In each digit of a prosthetic hand a nut climbs a steel screw and pulls two flat links, which bend the digit.

Datum: screw axis and the nut's mid-height.

- Screw: M4 × 0.7, steel, greased.
- The links hinge on one cross axis, 1 mm in front of the screw axis and 1 mm below mid-height.
- They are 1 mm thick and start 3.1 mm either side of the middle. Their openings are 2.53 mm round or 2.65 mm wide slots.
- The links must stay on, yet come off for repair.
- A flat guide must stop the nut turning. It lies 3.55 mm behind the screw axis in the fingers and 3.53 mm in front of it in the thumb.
- Travel is up to 12 mm in a 19.9 mm space; the thumb's 10 mm must fit in 17.3 mm. Corners there have 1.6 mm radius.
- Worst pull: 550 N, both links together.
- Overall width: at most 11.8 mm.
- 1,000 a year.

Body and hinge pins are one piece of brass, since separate pins would find only 1 mm of wall beside the thread. Brass runs well on a steel screw. It is milled from both sides, then tapped in a jig.

The body is 7 mm high, which fits the thumb's 17.3 mm space with its 10 mm travel. Ten turns of thread share 550 N at about 13 MPa. Its front and back lie 3.5 mm from the axis, so either guide stops it from turning with 0.03 to 0.05 mm of play. The corners are rounded, as sharp ones would foul the guide's corners. Their 1.7 mm clears the guide's 1.6 mm. With 1.5 mm, a nut lying on its guide would run onto the corner 0.1 mm before its end face met the stop.

The body is 6.1 mm wide and stops just short of the links. Each 2.45 mm pin then carries 275 N only 0.55 mm from its root, which bends it with 105 MPa. A groove outside each link takes a 1.9 mm E-clip. Over the pins the nut measures 11.2 mm.

The part in CadQuery (millimetres):

```python
"""Drive nut."""

import cadquery as cq

LINK_PIN = 2.5
SCREW_D = 4
NUT_L, NUT_W, NUT_BACK, NUT_PIN = 7, 6.1, 3.5, (-1, -1)
TRUNNION_D, TRUNNION_HALF = LINK_PIN - 0.05, 5.6
E_CLIP, E_CLIP_Y, E_CLIP_GROOVE = (1.9, 4.5, 0.5), 4.15, 0.55  # DIN 6799

r = 1.7  # clears the guide's inside corners of 1.6
nut = (
    cq.Workplane("XZ")
    .rect(2 * NUT_BACK, NUT_L)
    .extrude(NUT_W / 2, both=True)
    .edges("|Y")
    .fillet(r)
)

trunnion = (
    cq.Workplane("XZ")
    .center(*NUT_PIN)
    .circle(TRUNNION_D / 2)
    .extrude(TRUNNION_HALF, both=True)
)

groove = (
    cq.Workplane("XZ")
    .workplane(offset=E_CLIP_Y)
    .center(*NUT_PIN)
    .circle((TRUNNION_D + 1) / 2)
    .circle(E_CLIP[0] / 2)
    .extrude(E_CLIP_GROOVE)
)

screw_hole = cq.Workplane("XY").circle(SCREW_D / 2).extrude(NUT_L, both=True)

result = (
    nut.union(trunnion)
    .cut(groove)
    .cut(groove.mirror("XZ"))
    .cut(screw_hole)
)
```
